On a bevel protractor the sliding blade is clamped by a hook on an M3 stud, and this part is what oily fingers turn to draw that stud upward, without tools. The stud stands up through a flat arm: above the arm's face its 3.4 mm shank reaches 1.25 mm and its thread runs from 2.25 to 6.45 mm, rising up to 0.3 mm more with wear, and round it stands a light coil spring, 5.4 mm outside, which must fit within 3 mm of height when the clamp is tight and lift the part when it is slackened by a turn. Allow for 95 N in the stud (100 N at the blade, up a ramp 30° off upright, friction 0.15 at both), a 20 mm knob 24.9 mm away, a case that leaves 19 mm above the arm, coolant splash, and 3,000 pieces a year.

A thumb nut that bears directly on the arm gives the pull. Its 8 mm hub has a 5.7 mm recess, 3 mm deep, which swallows the spring, so the hub's rim and not the spring takes the clamping force.

The M3 thread runs from 3 to 7.2 mm. The stud fills 3.45 mm of it, nearly seven turns, and has 0.75 mm left above its end, more than the 0.3 mm it may rise. The hole is blind, so the top stays closed, provided that the 2.5 mm core hole is finished with a flat-ended drill, as drawn. It then ends at 8.2 mm and leaves 0.8 mm of steel; an ordinary 118° point would reach 0.75 mm further and leave only 0.05 mm.

With friction of 0.15, 95 N needs about 95 x (0.31 + 0.49) mm = 76 N mm at thread and rim. On the 11 mm head that is 7 N from each of two fingers. The head is 3.5 mm high and sits at the top of the 9 mm knob, which keeps fingers off the arm.

It is turned from free-cutting steel and blackened, so it needs oiling. The head's rim is drawn plain and knurled on the lathe.

The model, in OpenSCAD:

```openscad
// Clamp knob.

$fn = 96;

M3 = 3;
M3_PITCH = 0.5;
EDGE = 0.3;    // usual chamfer
SMALL_HEAD_H = 3.5;
CLAMP_KNOB_D = 11;
CLAMP_HUB_D = 8;
CLAMP_KNOB_H = 9;
NUT_THREAD_END = 7.2;
CLAMP_ROOM_D = 5.7;    // for the spring that keeps the opened hook up and the blade in
CLAMP_ROOM_DEPTH = 3;
eps = 0.01;


module knob(head_d, head_h, hub_d, height) {
    // The head's rim is knurled on the lathe and drawn plain
    rotate_extrude()
        polygon([
            [0, 0],
            [hub_d / 2 - EDGE, 0],
            [hub_d / 2, EDGE],
            [hub_d / 2, height - head_h],
            [head_d / 2 - EDGE, height - head_h],
            [head_d / 2, height - head_h + EDGE],
            [head_d / 2, height - EDGE],
            [head_d / 2 - EDGE, height],
            [0, height]
        ]);
}


// Blind hole, from the hub's end up to the given depth
module hole(d, depth) {
    translate([0, 0, -eps])
        cylinder(d = d, h = depth + eps);
}


difference() {
    knob(CLAMP_KNOB_D, SMALL_HEAD_H, CLAMP_HUB_D, CLAMP_KNOB_H);
    hole(CLAMP_ROOM_D, CLAMP_ROOM_DEPTH);
    hole(M3, NUT_THREAD_END);
    hole(M3 - M3_PITCH, NUT_THREAD_END + 2 * M3_PITCH);
}
```
